A shell round a joint's brake, carrying encoder reader, drive board and rear cover. Zero is the brake seat's rear face; plus is rearward. Angles run anticlockwise as seen from the rear.
- Motor housing: 118.93 neck, −9.5 to −1.5, centres it; the 121 body starts ahead.
- Seat: eight M2.5 threads on 110, from 32°, for screws 30 long. A 2 mm pin, 4 high, on 109 at 90°, only clocks.
- Inside: brake 96 across; a 79 disc turns back to 20.2, a 57 magnet ring from 21 to 23.5.
- Reader: 67 across, front at 23.5, three M1.6 screws on 63, from 92°.
- Board: front at 29.6. Four M2 standoffs on 106, from 45°, hold it and the cover; their studs reach 3.4 past its front. Its hot area, 35 × 14, lies 43.75 from the axis at 270°, with six transistors that stand 1 forward. They sink into a soft pad, 3 thick, which is squeezed 0.4 between them.
- Leads with plugs up to 11.5 mm wide pass rearward at −1°, −33°, 179° and 200°, between radius 46 and 57.5.
- Cover: 118 H7 bore from 18, in line within 0.03.

Outside limit 121; 500 yearly.

Heat from the board has to reach the outside, so the shell is aluminium. 6061-T6 carries these light loads. It is turned with extra stock on its back, from which four posts and a heat-sink land are milled, and clear anodised.

The land is 35 × 14 and ends at 27, which leaves the pad 2.6 mm, and 1.6 over the transistors. The posts are 6 across and rise 5.1 to the board.

A skirt with a 1 mm wall slips over the neck and is the only centring. The clocking pin enters a 2.4 slot that is open to the bore, so it cannot push the shell sideways. At the rear, a 117.93 spigot centres the cover and is held to the skirt's bore within 0.03.

The back wall is 3.5 thick, with a 58.5 hole for the magnet ring and a shallow 67.04 recess for the reader. Four notches, 14 wide and open to the rim, let the leads and their plugs through. Long screws pass the whole side wall and clamp it to the seat.

The model, in build123d:

```python
"""Adapter shell. Surrounds the brake. Its back carries the encoder reader, the board's posts and the transistors' heat sink.

The model's z = 0 is the skirt's front edge, at -9.2 in the brief; z runs rearward.
Names that end in _Z are stations along the joint, where the brief's zero is 106.
"""

from collections import namedtuple
from build123d import *

Pattern = namedtuple("Pattern", "circle count start")
Thread = namedtuple("Thread", "d pitch core clear")
M1_6, M2, M2_5 = Thread(1.6, 0.35, 1.25, 1.8), Thread(2, 0.4, 1.6, 2.2), Thread(2.5, 0.45, 2.05, 2.9)
RUN_OUT = 3  # pitches of core hole under a blind thread
PILOT_PLAY = 0.04  # on diameter, added to the reader's recess
SHELL_PLAY = 0.07  # H7/e7 at the thin shells
LEAD_IN, EDGE = 0.5, 0.3
SETTING = 0.3  # between faces that must not meet, whatever the stacked tolerances
BODY_D = 121
MOTOR_END_Z = 96.5
COVER_Z = 124
NECK_D = 119
BRAKE_Z = 106
SHELL_Z, SHELL_BORE, SHELL_WALL_Z, SHELL_END_Z = MOTOR_END_Z + SETTING, 105.5, 127, 130.5
SHELL_SCREWS = Pattern(110, 8, 32)
SHELL_PIN = Pattern(109, 1, 90)
SHELL_PIN_L = 8
SHELL_PIN_DEPTH = 4
PIN_SLOT_W, PIN_SLOT_R, PIN_SLOT_DEPTH = 2.4, SHELL_PIN.circle / 2 + SETTING, SHELL_PIN_L - SHELL_PIN_DEPTH + LEAD_IN
RING_HOLE_D = 58.5
PHASE_ANGLES, THERMISTOR_ANGLE, BRAKE_ANGLE, ENCODER_ANGLE = (-1, -33), 179, 200, 152
NOTCH_ANGLES, NOTCH_R, NOTCH_W, NOTCH_Z = (*PHASE_ANGLES, THERMISTOR_ANGLE, BRAKE_ANGLE), 48, 14, COVER_Z - SETTING
READER_D = 67
READER_Z = SHELL_END_Z - 1
READER_SCREWS = Pattern(63, 3, ENCODER_ANGLE + 60)
BOARD_Z = 135.6
POSTS, POST_D, POST_THREAD_DEPTH = Pattern(106, 4, 45), 6, 4.5
HIGH_SIDE_Y = 47.5
LOW_SIDE_Y = 40
PAD_L, PAD_W, PAD_R, PAD_T, PAD_SQUEEZE = 35, 14, 2, 3, 0.4
PAD_Y = (HIGH_SIDE_Y + LOW_SIDE_Y) / 2
PAD_Z = BOARD_Z - PAD_T + PAD_SQUEEZE
COVER_BORE = 118
SHELL_SECTION = [
    (NECK_D, SHELL_Z, EDGE), (BODY_D, SHELL_Z, EDGE), (BODY_D, NOTCH_Z, EDGE), (COVER_BORE - SHELL_PLAY, NOTCH_Z),
    (COVER_BORE - SHELL_PLAY, SHELL_END_Z, LEAD_IN), (READER_D + PILOT_PLAY, SHELL_END_Z, EDGE), (READER_D + PILOT_PLAY, READER_Z),
    (RING_HOLE_D, READER_Z, EDGE), (RING_HOLE_D, SHELL_WALL_Z, EDGE), (SHELL_BORE, SHELL_WALL_Z), (SHELL_BORE, BRAKE_Z, EDGE),
    (NECK_D, BRAKE_Z)]
REARWARD, FORWARD = (Align.CENTER, Align.CENTER, Align.MIN), (Align.CENTER, Align.CENTER, Align.MAX)


def corners(section):
    """A half section as (radius, z from its front face), with its chamfers drawn."""
    front = min(point[1] for point in section)
    plain = [Vector(point[0] / 2, point[1] - front) for point in section]
    points = []
    for k, here in enumerate(plain):
        if len(section[k]) == 2:
            points.append(here)
        else:
            points += [here + (other - here).normalized() * section[k][2] for other in (plain[k - 1], plain[(k + 1) % len(plain)])]
    return [(point.X, point.Y) for point in points]


def half_section(section):
    with BuildSketch(Plane.XZ) as half:
        with BuildLine():
            Polyline(*corners(section), close=True)
        make_face()
    return half.sketch


def around(pattern):
    return PolarLocations(pattern.circle / 2, pattern.count, pattern.start)


def drill(pattern, d, z, depth, way=REARWARD):
    with Locations((0, 0, z)), around(pattern):
        Cylinder(d / 2, depth, align=way, mode=Mode.SUBTRACT)


def tap_blind(pattern, thread, z, depth, way=REARWARD):
    drill(pattern, thread.core, z, depth + RUN_OUT * thread.pitch, way)
    drill(pattern, thread.d, z, depth, way)


def lead_notches():
    """The leads' ways through the shell's back, open to its rim."""
    with BuildSketch() as notches:
        for angle in NOTCH_ANGLES:
            with PolarLocations(BODY_D / 2, 1, angle):
                SlotCenterPoint((0, 0), (BODY_D / 2 - NOTCH_R, 0), NOTCH_W)
    return notches.sketch


def pin_slot():
    """The way of the shell's pin, open to the bore."""
    with BuildSketch() as slot:
        with PolarLocations(SHELL_BORE / 2, 1, SHELL_PIN.start):
            SlotCenterPoint((0, 0), (PIN_SLOT_R - SHELL_BORE / 2, 0), PIN_SLOT_W)
    return slot.sketch


def rims(piece, openings, z):
    """The edges of these openings at that level."""
    return [edge for edge in piece.edges()
            if all(abs((edge @ t).Z - z) < 1e-4 and openings.distance_to(edge @ t - (0, 0, z)) < 1e-4 for t in (0, 0.5, 1))]


def pad_outline():
    with BuildSketch() as outline:
        RectangleRounded(PAD_L, PAD_W, PAD_R)
    return outline.sketch


foot, back = BRAKE_Z - SHELL_Z, SHELL_END_Z - SHELL_Z
with BuildPart() as shell:
    revolve(half_section(SHELL_SECTION), Axis.Z)
    with Locations((0, 0, back)), around(POSTS):
        Cylinder(POST_D / 2, BOARD_Z - SHELL_END_Z, align=REARWARD)
    with BuildSketch(Plane.XY.offset(back)):
        with Locations((0, -PAD_Y)):
            add(pad_outline())
    extrude(amount=PAD_Z - SHELL_END_Z)
    with BuildSketch(Plane.XY.offset(NOTCH_Z - SHELL_Z)):
        add(lead_notches())
    extrude(amount=SHELL_END_Z - NOTCH_Z, mode=Mode.SUBTRACT)
    chamfer(rims(shell, lead_notches(), back), EDGE)
    drill(SHELL_SCREWS, M2_5.clear, foot, back - foot)
    with BuildSketch(Plane.XY.offset(foot)):
        add(pin_slot())
    extrude(amount=PIN_SLOT_DEPTH, mode=Mode.SUBTRACT)
    chamfer(rims(shell, pin_slot(), foot), EDGE)
    drill(READER_SCREWS, M1_6.d, READER_Z - SHELL_Z, READER_Z - SHELL_WALL_Z, FORWARD)
    tap_blind(POSTS, M2, BOARD_Z - SHELL_Z, POST_THREAD_DEPTH, FORWARD)

result = shell.part
```
